A small air reservoir works like a hinged book, and this block closes its spine. In plan, take the origin where the fixed plywood board's inner face meets the spine. That board is 32 mm high, stands along x = 0 and runs on 5 mm behind the spine, to y = 5. The moving board, 3 mm thick, has its inner edge at (-5.99, 0.31), leans 6° away from the fixed one and is bevelled 45° behind that edge. It swings there on a leather strip whose foot is glued 5.4 mm across the spine. Thin leather tabs reach 0.9 mm past the boards, above and below, and need a surface to be glued on. The air inside is at about 1 kPa. One per instrument, 150 a year.

The block has to be airtight and hold glue on three sides; strength hardly matters at 1 kPa. Beech is close-grained and glues well to plywood and leather.

Its outline is the same all the way up, so a strip is planed to the profile and sawn into 34 mm lengths. That is 1 mm more than the boards at each end, which gives the 0.9 mm leather tabs wood to sit on.

The front runs from (0, 0) to the moving board's edge at (-5.99, 0.31), then 3 mm square to that board, to (-8.98, 0.63). The first stretch takes the hinge strip's foot. The board's edge stands where the two stretches meet, so little air can pass the hinge line, and the second stretch lies behind the bevel. The back is straight at y = 5, which uses the whole 5 mm of the fixed board as a glue face.

The model, in build123d:

```python
"""Reservoir head."""

import math
from build123d import *

def polar(radius, angle, about=(0, 0)):
    return (about[0] + radius * math.cos(math.radians(angle)), about[1] + radius * math.sin(math.radians(angle)))


WEDGE = 6
ROOT_GAP = 6
BOARD_H = 32
BOARD_T = 3
ROOT = ROOT_GAP / 2 / math.sin(math.radians(WEDGE / 2))  # from the line where a chamber's faces would meet
CHEST_X = -40
RESERVOIR_Y = 21
RESERVOIR_HEAD_H = BOARD_H + 2
RESERVOIR_APEX = (CHEST_X - 2 * BOARD_T, RESERVOIR_Y + ROOT)


def path(points, close=False):
    """A line through (x, y), or (x, y, radius) where the corner is rounded."""
    spots, count, stops = [Vector(p[0], p[1]) for p in points], len(points), []
    for k, point in enumerate(points):
        here = spots[k]
        if len(point) < 3:
            stops.append((here,))
            continue
        back, on = (spots[k - 1] - here).normalized(), (spots[(k + 1) % count] - here).normalized()
        half = math.acos(back.dot(on)) / 2
        reach, sag = point[2] / math.tan(half), point[2] / math.sin(half) - point[2]
        stops.append((here + back * reach, here + (back + on).normalized() * sag, here + on * reach))
    edges = []
    for k, stop in enumerate(stops):
        if len(stop) == 3:
            edges.append(Edge.make_three_point_arc(*stop))
        if (close or k < count - 1) and (stops[(k + 1) % count][0] - stop[-1]).length > 1e-6:
            edges.append(Edge.make_line(stop[-1], stops[(k + 1) % count][0]))
    return Wire(edges)


def outline(points, plane=Plane.XY):
    """The face inside such a line, looking the way of the plane."""
    face = Face(path(points, close=True))
    return plane * (face if face.normal_at().Z > 0 else -face)


def less(point, origin):
    return (point[0] - origin[0], point[1] - origin[1])


def head_line(apex, heading, thickness):
    """Where a chamber's two faces and the far side of its moving board meet the head."""
    fixed, moving = polar(ROOT, heading, apex), polar(ROOT, heading - WEDGE, apex)
    return [fixed, moving, polar(thickness, heading - WEDGE - 90, moving)]


RESERVOIR_HEAD = [less(p, (RESERVOIR_APEX[0], RESERVOIR_Y)) for p in head_line(RESERVOIR_APEX, -90, BOARD_T)]
RESERVOIR_HEAD = [*RESERVOIR_HEAD, (RESERVOIR_HEAD[2][0], 5), (0, 5)]

with BuildPart() as head:
    extrude(outline(RESERVOIR_HEAD), amount=RESERVOIR_HEAD_H / 2, both=True)

result = head.part
```
